One part carries the five brushes of a hull robot's head, all on one level. Plan positions in mm, x to the left from the centre line, y aft:

- belt-driven spindles, 21 mm spigots: (±91, -314), (±187.5, -218), each with two M4 screws 20 toward its motor and 9 to either side; each shifts 2.5 toward its motor and 0.8 away
- their motors: (±83.4, -259.8), (±135.1, -233.5); centre motor (0, -218); 28 mm noses, three M4 on a 42 mm circle, screw heads flush underneath; one screw lies opposite each motor's cable, which leaves at 132° (front), 105° (outer) and 90° (centre), counted from left toward aft and mirrored on the right
- hangers to the frame: M5 at (±76.2, -208 and -222)
- belt guards underneath: M4, 22 and 42 from each spindle toward its motor, 24.5 and 22 to either side
- covers: M4 at (±132, -277), (±99, -220), (±40, -315), (±117, -303)
- float: M4 at (±108, -130 and -82)
- spray pipe: M4 at (-43, -290 and -206)
- screwdriver way, 12 mm, at (±100, -192)

Load: 1,100 N sideways on any brush, 35 below. Sea water; 100 yearly.

All these places lie in one plane, so a laser-cut plate holds them true to each other in one set-up. I take aluminium 6061-T6, 4.76 mm thick, for low weight in sea water.

The worst knock is on an outer brush: 1,100 N, 37 mm under the plate's middle, or 41 N·m. At the weakest section, through the outer motor's nose and screw holes, about 60 mm of metal remain, so the stress is 41,000 / 227 = 181 MPa, against about 240.

Slots let each spindle slide 3.3 mm along the line to its motor, so a belt goes on slack and is then tightened. Motor noses sit in round holes of 28.3 mm. Their screws are countersunk, which leaves the underside free for the belt guards.

Two prongs, 20 mm wide, run aft to the float. Ahead of y = -182 they stand 9 mm further out, to leave the screwdriver its way. Guards, float and spray pipe screw into threads in the plate itself.

The model, in CadQuery:

```python
"""Brush carrier."""

import math
import cadquery as cq

SIDES = (1, -1)  # left, right
PLATE = 4.76
BLOCK = 9.53
CLEAR = {3: 3.4, 4: 4.5, 5: 5.5, 6: 6.6}
FRAME_IN = 81  # inner face of a side plate
BRUSH_D = 125
SWATH = 500
FRONT_BRUSH, OUTER_BRUSH = (91, -314), ((SWATH - BRUSH_D) / 2, -218)
CENTRE_BRUSH = (0, OUTER_BRUSH[1])
PRONG_X, PRONG_W, PRONG_END = 108, 20, -72  # two prongs of the carrier hold the bow float
PRONG_LINE = [(117, -192), (117, -182), (PRONG_X, -158), (PRONG_X, PRONG_END)]  # cranked round the driver's way to a shell screw
PRONG = [(x + s * PRONG_W / 2, y, 4) for s in SIDES for x, y in PRONG_LINE[::s]]
CARRIER_PLAN = [(98, -335, 6), (208, -227.5, 6), (195, -201.5, 4), *PRONG[:-1], (PRONG[-1][0], -202, 6), (40, -178, 20)]
CARRIER_WINDOW = (34, -304, -274)  # under a small float that is glued on top
HEAD_POSTS, FRONT_POSTS = [(132, -277), (99, -220)], [(40, -315), (117, -303)]
HANGER_Y = -215
HANGER_PITCH = 14
BELT_CENTRES = 54.7
BELT_SLACKEN, BELT_TIGHTEN = 2.5, 0.8  # each spindle slides so far in the carrier's slots
BELT_GUARD_SCREWS = [(22, 24.5), (42, 22)]
BELT_ANGLES = (98, 196.5)  # from the front and the outer brush to its motor, left side
GLAND_ANGLES = (132, 105)
SPINDLE_SCREWS = [(20, 9), (20, -9)]
SPINDLE_SPIGOT = 21
SPRAY_X = -54
CLIPS_Y = (-290, -206)
CLIP_REACH = 11
NOSE_D = 28
CAN_PCD = 42
BOW_SCREWS = [(PRONG_X, -130), (PRONG_X, -82)]


def polar(r, angle, about=(0, 0)):
    return about[0] + r * math.cos(math.radians(angle)), about[1] + r * math.sin(math.radians(angle))


def both_sides(points):
    """The left half of an outline, followed by its mirror image."""
    return [*points, *[(-x, *rest) for x, *rest in reversed(points)]]


def paired(points):
    return [(s * x, *rest) for x, *rest in points for s in SIDES]


def placed(x, y, angle):
    return cq.Location((x, y, 0), (0, 0, 1), angle)


def spot(place, x, y):
    return (place * cq.Location((x, y, 0))).toTuple()[0][:2]


HANGER_SCREWS_Y = [HANGER_Y + s * HANGER_PITCH / 2 for s in SIDES]
CAN_SCREWS = [polar(CAN_PCD / 2, a) for a in (60, 180, 300)]
SPINDLES = [placed(s * x, y, a if s > 0 else 180 - a) for (x, y), a in zip((FRONT_BRUSH, OUTER_BRUSH), BELT_ANGLES) for s in SIDES]
BRUSH_DRIVES = [
    *[placed(*spot(p, BELT_CENTRES, 0), GLAND_ANGLES[k // 2] if k % 2 == 0 else 180 - GLAND_ANGLES[k // 2]) for k, p in enumerate(SPINDLES)],
    placed(*CENTRE_BRUSH, 90),
]
MOTOR_SCREWS = [spot(p, x, y) for p in BRUSH_DRIVES for x, y in CAN_SCREWS]
HANGER_X = FRAME_IN - BLOCK / 2
HANGER_FEET = [(s * HANGER_X, y) for s in SIDES for y in HANGER_SCREWS_Y]
CLIP_SCREWS = [(SPRAY_X + CLIP_REACH, y) for y in CLIPS_Y]
GUARD_SCREWS_AT = [spot(p, x, s * y) for p in SPINDLES for s in SIDES for x, y in BELT_GUARD_SCREWS]

# plate with rounded corners
corners = both_sides(CARRIER_PLAN)
carrier = cq.Workplane("XY").polyline([c[:2] for c in corners]).close().extrude(PLATE)
for x, y, radius in corners:
    carrier = carrier.edges(cq.selectors.NearestToPointSelector((x, y, PLATE / 2))).fillet(radius)

# window
half, start, end = CARRIER_WINDOW
window = (
    cq.Workplane("XY", origin=(0, (start + end) / 2, 0))
    .rect(2 * half, end - start)
    .extrude(PLATE)
    .edges("|Z")
    .fillet(5)
)
carrier = carrier.cut(window)

# slots for the spindles and their screws
travel = BELT_SLACKEN + BELT_TIGHTEN
shift = (BELT_SLACKEN - BELT_TIGHTEN) / 2
for p in SPINDLES:
    for (x, y), width in [((0, 0), SPINDLE_SPIGOT + 0.3), *[(at, CLEAR[4]) for at in SPINDLE_SCREWS]]:
        slot = cq.Workplane(cq.Plane(p)).pushPoints([(x + shift, y)]).slot2D(travel + width, width).extrude(PLATE)
        carrier = carrier.cut(slot)

# motor noses, hanger feet, posts and M4 threads
for points, diameter in [
    ([spot(p, 0, 0) for p in BRUSH_DRIVES], NOSE_D + 0.3),
    (HANGER_FEET, CLEAR[5]),
    (paired(HEAD_POSTS + FRONT_POSTS), CLEAR[4]),
    (CLIP_SCREWS + GUARD_SCREWS_AT + paired(BOW_SCREWS), 4),
]:
    carrier = carrier.faces(">Z").workplane(origin=(0, 0, 0)).pushPoints(points).hole(diameter)

# motor screws, countersunk from below
underside = cq.Plane(origin=(0, 0, 0), xDir=(1, 0, 0), normal=(0, 0, -1))
carrier = (
    carrier.copyWorkplane(cq.Workplane(underside))
    .pushPoints([(x, -y) for x, y in MOTOR_SCREWS])
    .cskHole(CLEAR[4], 9, 90)
)

result = carrier
```
